- The moving part of a pin brake. It slides along a motor shaft and carries two hardened catch pins, 4 mm by 10 mm, into a ratchet.
- Datum: shaft axis. The shaft is 28.5 mm across here.
- Guides: four hardened 4 mm pins on a 46 mm circle, at 45° to the catch pins. A 5.2 mm spring round each pushes the part up.
- Catch pins: opposite each other on a 40.4 mm circle. They start 0.5 mm short of the ratchet and have 0.3 mm chamfers.
- Two lever toes press the part down at 27.7 to 28.9 mm from the axis.
- The springs start with 8.9 N together. At full speed a tooth gap passes a pin in 3.6 ms, and the pins must be past their chamfers by then.
- The ratchet loads the pins with up to 4 Nm, at which it slips on the shaft. Caught at full speed, it first strikes them with its own 0.14 J.
- 3,000 a year.

Time decides the material. In 3.6 ms the pins have to rise 0.5 + 0.3 = 0.8 mm. A 5 mm aluminium ring with its pins weighs about 30 g, so 8.9 N lifts it ½ × (8.9/0.030) × 0.0036² = 1.9 mm, before the lever's drag and the fading spring force. In steel it would weigh about 81 g and rise only 0.7 mm, which is too late.

I take 7075 plate, laser cut, with the pin holes reamed afterwards. The outside is 60 mm, just enough to carry the lever toes. The 30.5 mm bore clears the shaft by 1 mm.

The catch pins are pressed into 3.98 mm holes, countersunk on top. Each takes 4 Nm / 40.4 mm = 99 N while the ratchet slips. The blow before that is far harder: if pins, holes and guides give 0.15 mm together, it peaks at 2 × 0.14 J / 0.15 mm = 1,870 N, or about 930 N a pin. It acts 4.7 mm above the ring, and the 0.3 mm countersink leaves only 4.7 mm of hole to hold the pin. That bends the pin with 740 MPa, which hardened steel bears, but presses on the hole's upper end with 520 MPa, over the 500 MPa at which 7075 yields. So the countersink must go: the pins' own chamfers lead them in, and the full 5 mm of hole brings the pressure down to 450 MPa, still not far under yield. The 0.15 mm is my estimate, so repeated stops at full speed must still show that the pins stay tight. The guide holes are 4.1 mm, so the ring slides freely, and its 5 mm thickness gives them length against tilting.

The model, in CadQuery:

```python
"""Large sliding ring."""

import cadquery as cq

EDGE = 0.3
PIN_PRESS = 0.02

# What both sizes of module share
disc_t, lining_t, slider_t = 2, 1, 5
pin_d, guide_play, guide_length, brake_lift = 4, 0.1, 10, 2.5

# Large
ring_h = 12
spline_h, race_h, brim_t, plate_t = 12, 19, 3, 4
rotor_bore = 14.25
stack_h, winding_h, web_t = 16, 6, 3
slider_r, guide_circle, catch_circle = 30, 23, 20.2

# The heights that follow from a size's own
spline_top = ring_h + spline_h
race_top = spline_top + race_h + 1
plate_z = race_top + brim_t
floor = plate_z + plate_t
stack_z = floor + 2 + winding_h
stack_top = stack_z + stack_h
web_z = stack_top + winding_h + 1
recess_z = web_z + web_t
disc_z = recess_z + lining_t
disc_top = disc_z + disc_t
slider_top = disc_top + guide_length - brake_lift  # drawn with the brake released
slider_z = slider_top - slider_t

ring = (
    cq.Workplane("XY", origin=(0, 0, slider_z))
    .circle(slider_r)
    .circle(rotor_bore + 1)
    .extrude(slider_t)
)

# Two opposite pins take a pure couple, which doesn't cock the ring.
# The catch pins are pressed in down to the flat anvil that the ring lies on.
ring = (
    ring.faces(">Z")
    .workplane(origin=(0, 0, slider_top))
    .polarArray(catch_circle, -90, 360, 2)
    .cskHole(pin_d - PIN_PRESS, pin_d + 2 * EDGE, 90)
)

# guide pins
ring = (
    ring.faces(">Z")
    .workplane(origin=(0, 0, slider_top))
    .polarArray(guide_circle, 45, 360, 4)
    .hole(pin_d + guide_play)
)

result = ring
```
